A rotary actuator must push and pull a rod that turns a robot's knee one to one; the fork at the knee has a 20 mm radius. Taking the actuator's flange face as datum, the flange is 34 mm across with four M4 threads on a 24 mm circle, the 6 mm thick rod runs from z = 20 to 26, and it turns on a pin with a 6 mm shoulder let in 9 mm deep and an M5 thread 7.5 mm long below that. Peak torque is 12 N·m, and the rod's force reaches 1164 N at one end of travel. At both ends the piece must stop against a fixed curved wall at 22.3 mm radius, 3.4 mm thick with round ends, up to z = 8; those ends lie 21.5° beyond the travel. Yearly number: 20,000.

One to one with the fork means a 20 mm radius here too. I die-cast the piece in A380 aluminium, then machine the pin's bore and the screw holes.

The rod pulls at z = 23, far above the 4.5 mm floor that is screwed to the flange: 1164 x 18.5 = 21.5 N·m of tilt. A bare floor 40 mm wide would reach 21,500 / (40 x 4.5² / 6) = 159 MPa, practically the alloy's yield. So a cross of ribs, 6 mm wide towards the pin and 4 mm across, stands on the floor inside a thin round wall. The four M4 screws sit in the pockets between the ribs.

The pin's boss is 13 mm across and ends at z = 19.8, just clear of the rod. It is also the stop: boss and wall end touch with their centres 8.2 mm apart, which is 21.5° at these radii.

The part in FreeCAD (millimetres):

```python
"""Crank. The actuator's flange face, z = 0 in the brief, lies at z = 64 here."""

import math

import FreeCAD as App
import Part
from FreeCAD import Vector

CLEAR = {3: 3.4, 4: 4.5}  # clearance holes for M3 and M4
SINK = {3: 6.72, 4: 8.96}  # countersinks for ISO 10642
FLANGE_D, FLANGE_H, FLANGE_PCD = 34, 5, 24
THIGH_Z = 59
LEG_Z = 87
ROD_T = 6
PIN_D = 6
CRANK = 20
CRANK_R = 20
CRANK_BOSS = 13
CRANK_RIBS = (6, 4)
CRANK_Z, CRANK_FLOOR, CRANK_TOP = THIGH_Z + FLANGE_H, 68.5, LEG_Z - ROD_T / 2 - 0.2
PIN_SEAT = 9

UP, DOWN = Vector(0, 0, 1), Vector(0, 0, -1)


def cone(x, d, z0, z1, draft):
    """A drafted boss or core pin, d across at z0 and narrower at z1."""
    h = abs(z1 - z0)
    return Part.makeCone(
        d / 2,
        d / 2 - h * math.tan(math.radians(draft)),
        h,
        Vector(x, 0, z0),
        Vector(0, 0, z1 - z0),
    )


def pocket_outline(z, grow):
    """The pocket between the ribs at +x and +y, its walls moved out by grow."""
    fillet = 4
    r = fillet + grow
    # the fillets' centres stay put as the walls move
    x = CRANK_RIBS[1] / 2 + fillet
    y = CRANK_RIBS[0] / 2 + fillet
    reach = FLANGE_PCD / 2 + 5.25 - fillet
    x_far = math.sqrt(reach**2 - y**2)
    y_far = math.sqrt(reach**2 - x**2)
    low = math.degrees(math.atan2(y, x_far))
    high = math.degrees(math.atan2(y_far, x))
    return Part.Wire(
        [
            Part.makeCircle(r, Vector(x_far, y, z), UP, -90, low),
            Part.makeCircle(reach + r, Vector(0, 0, z), UP, low, high),
            Part.makeCircle(r, Vector(x, y_far, z), UP, high, 180),
            Part.makeLine(Vector(x - r, y_far, z), Vector(x - r, y, z)),
            Part.makeCircle(r, Vector(x, y, z), UP, 180, 270),
            Part.makeLine(Vector(x, y - r, z), Vector(x_far, y - r, z)),
        ]
    )


def crank_casting():
    """A hub on the knee actuator's flange, with the pin's boss at +x and a cross of ribs that brace it."""
    parting = CRANK_Z + 2
    flange = cone(0, FLANGE_D, parting, CRANK_Z, 3)
    hub = cone(0, 2 * CRANK_R, parting, CRANK_TOP - 2, 1.5)
    grow = (CRANK_TOP - CRANK_FLOOR) * math.tan(math.radians(2.2))
    pocket = Part.makeLoft(
        [pocket_outline(CRANK_FLOOR, 0), pocket_outline(CRANK_TOP, grow)], True, True
    )
    pockets = [pocket, pocket.mirror(Vector(0, 0, 0), Vector(0, 1, 0))]
    pockets += [p.mirror(Vector(0, 0, 0), Vector(1, 0, 0)) for p in pockets]
    return (
        flange.fuse(hub)
        .cut(pockets)
        .fuse(cone(CRANK, CRANK_BOSS, parting, CRANK_TOP, 1.5))
        .cut(cone(0, 5.5, CRANK_TOP - 2, CRANK_FLOOR, 3))
    )


pin = Vector(CRANK, 0, CRANK_TOP)
holes = [
    Part.makeCylinder(5 / 2, CRANK_TOP - CRANK_Z, pin, DOWN),
    Part.makeCylinder(PIN_D / 2, PIN_SEAT, pin, DOWN),
]
for angle in (45, 135, 225, 315):
    a = math.radians(angle)
    screw = Vector(FLANGE_PCD / 2 * math.cos(a), FLANGE_PCD / 2 * math.sin(a), CRANK_FLOOR)
    holes.append(Part.makeCylinder(CLEAR[4] / 2, CRANK_FLOOR - CRANK_Z, screw, DOWN))
    holes.append(Part.makeCone(SINK[4] / 2, 0, SINK[4] / 2, screw, DOWN))

result = crank_casting().cut(holes).removeSplitter()
Part.show(result)
```
